A ball screw feeds a wafer grinder's work table. This part ties the screw's nut to the table and meets the end buffers. Sizes run from the screw's axis, at the face that takes the nut's flange.

- Nut: body 35.98 mm across and 41 mm long; flange 58 mm wide and 44 mm high, with six M6 screws on a 47 mm circle at 0, 180, ±45 and ±135° from level.
- Table: underside 32 mm above the axis. Four M8 screws come down through it, 10 and 30 mm behind the face and 37 mm to each side.
- Buffers: 16 mm across, level with the axis and 39 mm to one side. Their tips stand 147 mm apart, for 105 mm of travel and 1 mm spare at each end.
- The bed lies 43 mm below the axis.
- Thrust: 1400 N either way.

Build rate: 40 a year.

The buffers fix the length: 147 - 105 - 2 = 40 mm, which also houses all but 1 mm of the nut's body. A buffer reaches 39 + 8 = 47 mm from the axis, so the block is 96 mm wide and meets it with its full face.

It is milled from C45 in one piece. Flange face, 36 mm bore and top are cut in one set-up, because a nut held out of square would bend the screw at every stroke.

Thrust acts 32 mm below the table and tries to tip the block: 1400 x 32 = 44,800 N mm. The rear or front pair of M8 screws then takes 44,800 x 30 / (2 x (30² + 10²)) = 670 N each, which is little for M8.

Its underside, 24 mm below the axis, leaves 6 mm of steel under the bore and 19 mm over the bed. The block is blackened.

The model, in CadQuery:

```python
"""Nut bracket. Its origin is on the screw's axis, at the face that takes the nut's flange."""

import math
import cadquery as cq

SCREW_PAD_Z = 890
WAY_Z = 920
WAY_H = 30
TABLE_Z = WAY_Z + WAY_H
SCREW_Z = SCREW_PAD_Z + 28
NUT_D = 36
NUT_BRACKET_L = 40
NUT_HOLES = [(23.5 * math.cos(math.radians(a)), 23.5 * math.sin(math.radians(a))) for a in (0, 45, 135, 180, 225, 315)]
NUT_BRACKET_BOLTS = [(x, y) for x in (-30, -10) for y in (-37, 37)]

top = TABLE_Z - SCREW_Z
bracket = (
    cq.Workplane("XY", origin=(-NUT_BRACKET_L, -48, -24))
    .box(NUT_BRACKET_L, 96, top + 24, centered=False)
    .faces("<Z").edges("|X").chamfer(10)
    .faces(">X").workplane(origin=(0, 0, 0))
    .hole(NUT_D)
    .pushPoints(NUT_HOLES).hole(6, 16)
    .faces(">Z").workplane(origin=(0, 0, 0))
    .pushPoints(NUT_BRACKET_BOLTS).hole(8, 20)
)

result = bracket
```
